Around a drone's fisheye lens, this part closes the gap between the lens and the mouth of the nose. Take the lens axis and the plane of the mouth as datum, forward positive: the mouth is 38.4 mm wide at a line 7 mm below the axis, rises 26.1 mm above that line and falls 12.2 mm below it, as half superellipses of exponent 2.3 and 2.7 whose sides also lean in by 1.2° away from the line, in a wall 1.3 mm thick. The nose parts at that line: the chin below it carries the bezel, and the shell above it must still lift off. The lens barrel is 23 mm across from 0 to 4 mm, and its glass begins at 4.8 mm and sees 180°, so nothing may stand in front of that. Expect light knocks against racks and 50,000 pieces a year.

The view sets the depth: the front face stops at 3.2 mm, 1.6 mm behind the edge of the glass, and so stays out of a 180° picture.

The outline starts flush with the mouth and rounds over smoothly towards the lens, without a sharp rim to catch on a rack. The bore is 24 mm, which leaves 0.5 mm round the barrel for tolerances, and a bevel on its rear edge leads the bezel over the lens.

Behind the face a spigot reaches 1.5 mm into the mouth, 0.2 mm clear of the wall. It centres the part and offers a surface for adhesive, so no screw shows. The adhesive goes only below the parting line, on the chin; above it, it would bond the shell as well. The back is hollowed, which leaves about 1.7 mm in the face. PC-ABS takes knocks, and the shape opens along the lens axis without slides.

The model, in FreeCAD:

```python
"""Bezel."""

import math

import FreeCAD as App
import Part
from FreeCAD import Vector

WAIST = 43  # the body's widest line
NOSE = [(-44.8, 28, 87, 28, 3.8, 0), (-56, 28, 86.2, 28, 3.7, 0), (-66, 27.6, 84.3, 28, 3.4, 2), (-77, 26.6, 81.3, 28, 3.05, 6),
        (-87, 25.1, 77.8, 28.5, 2.75, 11), (-98, 22.6, 73.2, 29.5, 2.5, 16), (-108, 19.2, 67.5, 31.5, 2.3, 20)]
NOSE_WALL = 1.3
CHIN_FULL = 2.7
LENS_RISE = 7
FISHEYE_D = 23


def tan(degrees):
    return math.tan(math.radians(degrees))


def spline(points, start, end):
    """A cubic spline through the points, one unit of parameter apart, with the given end derivatives."""
    last = len(points) - 1
    factors, slopes = [0], [start]
    for k in range(1, last):
        factors.append(1 / (4 - factors[-1]))
        slopes.append(((points[k + 1] - points[k - 1]) * 3 - slopes[-1]) * factors[-1])
    slopes.append(end)
    for k in range(last - 1, 0, -1):
        slopes[k] = slopes[k] - slopes[k + 1] * factors[k]
    inner = [points[k] * 2 - points[k + 1] + (slopes[k] * 2 + slopes[k + 1]) * (1 / 3) for k in range(1, last)]
    poles = [points[0], points[0] + start * (1 / 3), *inner, points[-1] - end * (1 / 3), points[-1]]
    curve = Part.BSplineCurve()
    curve.buildFromPolesMultsKnots(poles, [4] + [1] * (last - 1) + [4], [float(k) for k in range(last + 1)], False, 3)
    return curve.toShape()


def arch(half, high, full):
    """The body's section above its waist (below it, if high is negative): a superellipse whose sides lean in by 1.2 degrees."""
    lean, turns = abs(high) * tan(1.2), [k * math.pi / 400 for k in range(401)]
    rise = [math.sin(t) ** (2 / full) if 0 < k < 400 else 0 for k, t in enumerate(turns)]
    fine = [Vector((half - lean * r) * math.copysign(abs(math.cos(t)) ** (2 / full), math.cos(t)), high * r, 0) for t, r in zip(turns, rise)]
    run = [0]
    for a, b in zip(fine, fine[1:]):
        run.append(run[-1] + (b - a).Length)
    points = [fine[0]]
    for k in range(1, 16):
        s = run[-1] * k / 16
        i = sum(r <= s for r in run) - 1
        points.append(fine[i] + (fine[i + 1] - fine[i]) * ((s - run[i]) / (run[i + 1] - run[i])))
    points.append(fine[-1])
    ways = [Vector(-lean, way * high, 0).normalize() * (run[-1] / 16) for way in (1, -1)]
    return spline(points, *ways)


def mouth(inset, z):
    """The nose's mouth, inset, about the lens axis."""
    x, half, top, bottom, full, lean = NOSE[-1]
    up, down = ((h - WAIST) / math.cos(math.radians(lean)) for h in (top, bottom))
    wire = Part.Wire([arch(half - inset, up - inset, full), arch(half - inset, down + inset, CHIN_FULL)])
    return wire.translated(Vector(0, -LENS_RISE, z))


bezel = Part.makeLoft([mouth(inset, z) for inset, z in ((0, 0), (0.35, 1.3), (1.7, 2.4), (4, 3.2))], True, False, False, 8)
spigot = Part.makeLoft([mouth(NOSE_WALL + 0.2, 0), mouth(NOSE_WALL + 0.6, -1.5)], True, True)
cavity = Part.makeLoft([mouth(NOSE_WALL + 1.7, -1.6), mouth(NOSE_WALL + 2.2, 1.5)], True, True)
hole = Part.makeCylinder(FISHEYE_D / 2 + 0.5, 3, Vector(0, 0, 0.2))
leads = Part.makeCone(FISHEYE_D / 2 + 1, FISHEYE_D / 2 + 0.4, 0.6, Vector(0, 0, 1.5))  # leads over the lens

result = bezel.fuse(spigot).cut(cavity).cut(hole).cut(leads)
Part.show(result)
```
